The arm of a 15-inch quadcopter carries a motor at its outer end and three motor leads inside.

Datum: the arm's inner end, in mm along its length.
- Inner socket from 0 to 52, outer socket from 179. Their floors are 204.2 apart.
- Both sockets have straight lands on a 16.1 ± 0.08 circle, and the arm must slide in by hand every time.
- Vertical M3 screws: two tips at 6, one from above and one from below, which locate the arm; one passing through at 45, which clamps; one through at 189.4, which keeps the motor level.
- Motor axis at 236.9; thrust 24.5 N upward. The arm's own bending should stay below 1 mm.
- Lead plugs are 5 across and must pass beside the M3 screws.
- Outdoor use. 8,000 a year, at low cost.

Stiffness and the plugs set the section. A 16 x 0.8 mm tube leaves (14.4 - 3) / 2 = 5.7 mm on each side of a screw. In aluminium 6061-T6 it bends about 0.7 mm over the 185 mm from socket to motor. Carbon would be lighter at much the same stiffness, but dearer.

The tube is precision-drawn to h9, so it always enters the lands. It is sawn to 204 mm, just short of the socket floors, so the screws set its place. The ends are chamfered outside for entry and inside for the leads.

The holes at 6 and 189.4 are 3.0 mm, so the screws fill them and fix the angle. The one at 45 is 3.2 mm, because that screw only clamps. It is also the weakest section: 24.5 × 192 / 101 mm³ = 47 MPa from the thrust, well under the yield of about 275 MPa. Anodising protects the surface.

The part in build123d (millimetres):

```python
"""Arm tube."""

import math
from build123d import *

MOTOR_SQUARE = 410
MOTOR_R = MOTOR_SQUARE / math.sqrt(2)
MIDDLE_R = 59
OUTER_R = 98
M3_CLEAR = 3.2
EDGE_BREAK = 0.3
TUBE_D, TUBE_WALL, BORE_BREAK = 16, 0.8, 0.2  # the bore passes three 14 AWG motor leads with their plugs
TUBE_BORE = TUBE_D - 2 * TUBE_WALL
TUBE_START = 53
TUBE_L = 204
BOLT_X, BOLT_HOLE = -47.5, 3  # cross screw, from the motor axis; screws fill their holes and so clock the motor face level


def tube(d, bore, length):
    with BuildPart() as piece:
        with BuildSketch(Plane.YZ):
            Circle(d / 2)
            Circle(bore / 2, mode=Mode.SUBTRACT)
        extrude(amount=length)
        chamfer(piece.edges().filter_by(GeomType.CIRCLE).group_by(SortBy.RADIUS)[-1], EDGE_BREAK)
    return piece.part


TUBE_HOLES = {MIDDLE_R - TUBE_START: BOLT_HOLE, OUTER_R - TUBE_START: M3_CLEAR, MOTOR_R + BOLT_X - TUBE_START: BOLT_HOLE}

with BuildPart() as piece:
    add(tube(TUBE_D, TUBE_BORE, TUBE_L))
    chamfer(piece.edges().filter_by(GeomType.CIRCLE).group_by(SortBy.RADIUS)[0], BORE_BREAK)
    for x, d in TUBE_HOLES.items():
        with Locations((x, 0)):
            Cylinder(d / 2, 2 * TUBE_D, mode=Mode.SUBTRACT)

result = piece.part
```
